- Link between a tilt servo and the plate that carries a small camera.
- Datum: the tilt axis, with lengths measured along the arm.
- Servo end: a plastic horn lies on the outer face. Its 7 mm hub passes into the arm, and one 2 mm tapping screw holds it at 10.5 mm.
- Camera end: the edge of a plate 2.85 to 3.15 mm thick butts against the inner face. Its two tabs, 3 mm wide along the arm, are centred at 24 and 35 mm, with an M3 screw between them at 29.5 mm.
- Loads: 0.16 N m from the servo at stall, and a 10 N knock on the camera at 29.5 mm, square to the arm's face. Assume that the servo end resists no bending.
- Classroom use, 3,000 a year.

The knock bends the arm across its thin direction, and that governs. At the inner tab slot it gives 10 x 24 = 240 N mm. An arm 7 mm wide in 3 mm acrylic keeps 3.7 x 3 mm beside the 3.3 mm slot, or 5.55 mm³, so the nominal stress is 43 MPa. A knock that pulls the arm off the plate's edge bends it harder still at the screw: 10 x 29.5 = 295 N mm, on the same section beside the 3.3 mm hole, or 53 MPa. Acrylic breaks at about 70 and dislikes notches. I therefore lengthen the inner slot to 4.4 mm and give it R1 corners, and leave locating to the close outer slot. The margin is thin and needs a test.

Stall acts in the strong direction and stays under 7 MPa.

The hub sits in a 7.3 mm hole, in an eye of 13.5 mm that leaves 3.1 mm all round. The profile is laser-cut; the 1.7 mm pilot for the horn's screw is drilled. The arm ends 41 mm from the axis, which leaves over 4 mm beyond the last slot.

The part in CadQuery (millimetres):

```python
"""Drive arm."""

import cadquery as cq

SHEET = 3
SHEET_TOLERANCE = 0.15      # either way: extruded sheet, ISO 7823-2
CUT_PLAY = 0.3              # of a tab, hub or screw in what is cut for it
SLOT_W = SHEET + SHEET_TOLERANCE + CUT_PLAY / 2
SLOT_R = 0.35               # passes the square corners of a tab of the thickest sheet
INSIDE_R = 0.4
M3_CUT = 3 + CUT_PLAY
PILOT = 1.7                 # for the 2 mm tapping screws; a tighter one splits acrylic
HUB_D = 7
SINGLE_SCREW_R = 10.5
ARM_W = 7
ARM_L = 41
ARM_EYE_D = 13.5
ARM_SLOT = (4.4, 1)         # length and corner radius of the slot nearer the axis, the more heavily bent of the two
OPTIC_R = 29.5
WING_H = 14
WING_TAB = 3


def slot(y, length, radius):
    return (
        cq.Workplane("XY")
        .center(0, y)
        .rect(SLOT_W, length)
        .extrude(SHEET)
        .edges("|Z")
        .fillet(radius)
    )


def arm_outline(eye_hole):
    """An arm, along +y from the tilt axis."""
    to_tab = (WING_H - WING_TAB) / 2
    return (
        cq.Workplane("XY")
        .circle(ARM_EYE_D / 2)
        .extrude(SHEET)
        .union(cq.Workplane("XY").box(ARM_W, ARM_L, SHEET, centered=(True, False, False)))
        .edges("|Z")
        .edges(cq.selectors.BoxSelector((-ARM_W, 1, -1), (ARM_W, ARM_EYE_D, SHEET + 1)))
        .fillet(INSIDE_R)
        .faces(">Z")
        .workplane(origin=(0, 0, SHEET))
        .pushPoints([(0, 0)])
        .hole(eye_hole)
        .pushPoints([(0, OPTIC_R)])
        .hole(M3_CUT)
        .cut(slot(OPTIC_R + to_tab, WING_TAB + CUT_PLAY, SLOT_R))       # locates the camera plate
        .cut(slot(OPTIC_R - to_tab, *ARM_SLOT))
    )


arm = (
    arm_outline(HUB_D + CUT_PLAY)
    .faces(">Z")
    .workplane(origin=(0, 0, SHEET))
    .pushPoints([(0, SINGLE_SCREW_R)])
    .hole(PILOT)
)

result = arm
```
